This door closes the wiring compartment of a floor-standing transformer that is hosed down outdoors; 300 are made a year. From the case's centreline, its underside and its mouth, the gasket flange reaches 343 to each side and from 8 below to 463 above, and a gasket glued inside the door is squeezed to 4. On the left the door swings past 90° about an upright axis 11.9 outside the wall (at 330) and 24 behind the mouth, on two hinge leaves, whose outer faces stand 347 from the centreline, with M6 threads 13 behind the mouth at heights 112, 140, 349 and 377; six clips, 119 either side of the middle on the roof (at 450), right wall and underside, reach to 20 from the case and press backward, an estimated 300 N each, in a plane 8.2 behind the mouth.

With the clips outside the seal, no bolt has to pierce the gasket, but the door must offer them an edge. It is a pan of 2 mm 316 sheet, 696 x 479, laser cut and folded, with its corners welded shut.

The rim is 18 deep. It stiffens the face between clamps and covers the gasket flange against the jet, with 2 of play round it. On top and at the right it ends in an outward lip that reaches 26.5 from the case, so the clips overlap it by 6.5. The top lip also serves as a gutter. The flange below the mouth is 5 narrower, so the lower lip is made 5 longer and the same clips fit. It is 560 wide and stops short of the corners.

On the left the rim is 30 deep, which covers the door's hinge leaves and takes their screws in 6.6 holes. There the play is 4, as the hinge leaves need room to pass the flange.

The model, in FreeCAD:

```python
"""Door. The origin is the middle of the outer face, 1 left of the case's centreline, 227.5 above its underside and 6 in front of its mouth.

x points out of the case, y to the right and z up. DOOR_X, DOOR_Z and the hinge places count from the case's back and from the ground, 80 below its underside."""

import FreeCAD as App
import Part
from FreeCAD import Vector
from math import cos, radians, sin, tan

SHEET = 2
BEND_R = 2
BEND = SHEET + BEND_R
CASE_D, CASE_W, CASE_H = 450, 660, 450
FLANGE, SILL = 13, 8  # gasket flange, turned out round the mouth, and its narrower part below
WELD_GAP = 0.25
FOOT_H = 80
GASKET_GAP = 4
DOOR_PLAY, HINGE_ROOM = 2, 2  # round the gasket flange, and more where the hinge leaves pass it
MOUTH_W, MOUTH_H = CASE_W + 2 * FLANGE, CASE_H + FLANGE + SILL
DOOR_X = CASE_D + GASKET_GAP + SHEET
DOOR_Z = FOOT_H - SILL + MOUTH_H / 2
DOOR_W, DOOR_H = MOUTH_W + 2 * (DOOR_PLAY + SHEET) + HINGE_ROOM, MOUTH_H + 2 * (DOOR_PLAY + SHEET)
DOOR_DEPTH, DOOR_HINGE_DEPTH, DOOR_CORNER_R = 18, 30, 8
DOOR_EAR_DEPTH = 13  # the corners' ears end short of the lips' bends
LIP_L, LIP_LEAN, LIP_CHAMFER = 10.5, 10, 5  # gutter lip on top and on the clamp side
SILL_LIP_W = 560  # the lip for the lower clamps ends short of the corners
HINGE_ZS = (181, 418)
LEAF_H = 48
HINGE_X = 426
HINGE_SCREW_X, HINGE_SCREW_PITCH = 437, 28
THRUST_T = 1
CLEARANCE = {6: 6.6, 8: 9, 10: 11}
SIDES = (-1, 1)


def folded(points, t=SHEET, r=BEND_R):
    """The section of a sheet t thick, bent at radius r, whose middle runs through points."""
    points = [Vector(px, py, 0) for px, py in points]
    runs = [(b - a).normalize() for a, b in zip(points, points[1:])]
    normals = [Vector(-run.y, run.x, 0) for run in runs]
    middle_r = r + t / 2
    sides = []
    for off in (-t / 2, t / 2):
        side = []
        start = points[0] + normals[0] * off
        for i, corner in enumerate(points[1:-1]):
            run, turned = runs[i], runs[i + 1]
            half = run.getAngle(turned) / 2
            setback = middle_r * tan(half)
            inward = (turned - run).normalize()
            normal = (normals[i] + normals[i + 1]).normalize()
            a = corner - run * setback + normals[i] * off
            m = corner + inward * (middle_r / cos(half) - middle_r) + normal * off
            b = corner + turned * setback + normals[i + 1] * off
            side += [Part.LineSegment(start, a).toShape(), Part.Arc(a, m, b).toShape()]
            start = b
        side.append(Part.LineSegment(start, points[-1] + normals[-1] * off).toShape())
        sides.append(side)
    first, last = [
        Part.LineSegment(point - normal * (t / 2), point + normal * (t / 2)).toShape()
        for point, normal in ((points[0], normals[0]), (points[-1], normals[-1]))
    ]
    return Part.Face(Part.Wire(sides[0] + [last] + sides[1][::-1] + [first]))


def both_ways(section, reach):
    """The section extruded by the vector reach and as far the other way."""
    return section.translated(reach * -1).extrude(reach * 2)


LEAF_SCREWS = [(HINGE_SCREW_X - HINGE_X, (LEAF_H + end * HINGE_SCREW_PITCH) / 2) for end in SIDES]
HINGE_SCREW_ZS = [z + THRUST_T + up for z in HINGE_ZS for _, up in LEAF_SCREWS]

face, back = -SHEET / 2, SHEET / 2 - DOOR_DEPTH
y, z = (DOOR_W - SHEET) / 2, (DOOR_H - SHEET) / 2
tip, rise = back + LIP_L * sin(radians(LIP_LEAN)), LIP_L * cos(radians(LIP_LEAN))
ear_x, ear_y = -DOOR_EAR_DEPTH, DOOR_W / 2 - SHEET - WELD_GAP

section = folded([(-DOOR_DEPTH, -y), (face, -y), (face, y), (back, y), (tip, y + rise)])
door = both_ways(section, Vector(0, 0, DOOR_H / 2 - BEND))
lip_ends = [e for e in door.Edges if e.Length < SHEET + 0.01 and e.CenterOfMass.y > y + rise / 2]
door = door.makeChamfer(LIP_CHAMFER, lip_ends)

section = folded([(ear_x, -z), (face, -z), (face, z), (back, z), (tip, z + rise)])
section.rotate(Vector(0, 0, 0), Vector(1, 0, 0), 90)
top_and_bottom = both_ways(section, Vector(0, DOOR_W / 2 - BEND, 0))

# the lower lip makes up for the narrow sill, so that the same clamps fit it
section = folded([(ear_x, -z), (back, -z), (tip, SILL - FLANGE - z - rise)])
section.rotate(Vector(0, 0, 0), Vector(1, 0, 0), 90)
sill_lip = both_ways(section, Vector(0, SILL_LIP_W / 2, 0))
lip_ends = [e for e in sill_lip.Edges if e.Length < SHEET + 0.01 and e.CenterOfMass.z < -z - rise / 2]
sill_lip = sill_lip.makeChamfer(LIP_CHAMFER, lip_ends)

# the deep flange that covers the hinges
flange = Part.makeBox(DOOR_HINGE_DEPTH - BEND, SHEET, DOOR_H, Vector(-DOOR_HINGE_DEPTH, -DOOR_W / 2, -DOOR_H / 2))
corners = [e for e in flange.Edges if e.Length < SHEET + 0.01 and e.CenterOfMass.x < -DOOR_HINGE_DEPTH + 0.01]
flange = flange.makeFillet(DOOR_CORNER_R, corners)

door = door.multiFuse([top_and_bottom, sill_lip, flange]).removeSplitter()
screws = [(HINGE_SCREW_X - DOOR_X, at - DOOR_Z) for at in HINGE_SCREW_ZS]
for screw_x, screw_z in screws:
    door = door.cut(Part.makeCylinder(CLEARANCE[6] / 2, SHEET, Vector(screw_x, -DOOR_W / 2, screw_z), Vector(0, 1, 0)))

# the flanges meet at the corners, which are welded shut; the seams are left off
ears = [Part.makeBox(-BEND - ear_x, SHEET, DOOR_H, Vector(ear_x, DOOR_W / 2 - SHEET, -DOOR_H / 2))]
for end in SIDES:
    ears.append(Part.makeBox(-BEND - ear_x, 2 * ear_y, SHEET, Vector(ear_x, -ear_y, end * z - SHEET / 2)))

result = door.multiFuse(ears).removeSplitter()
Part.show(result)
```
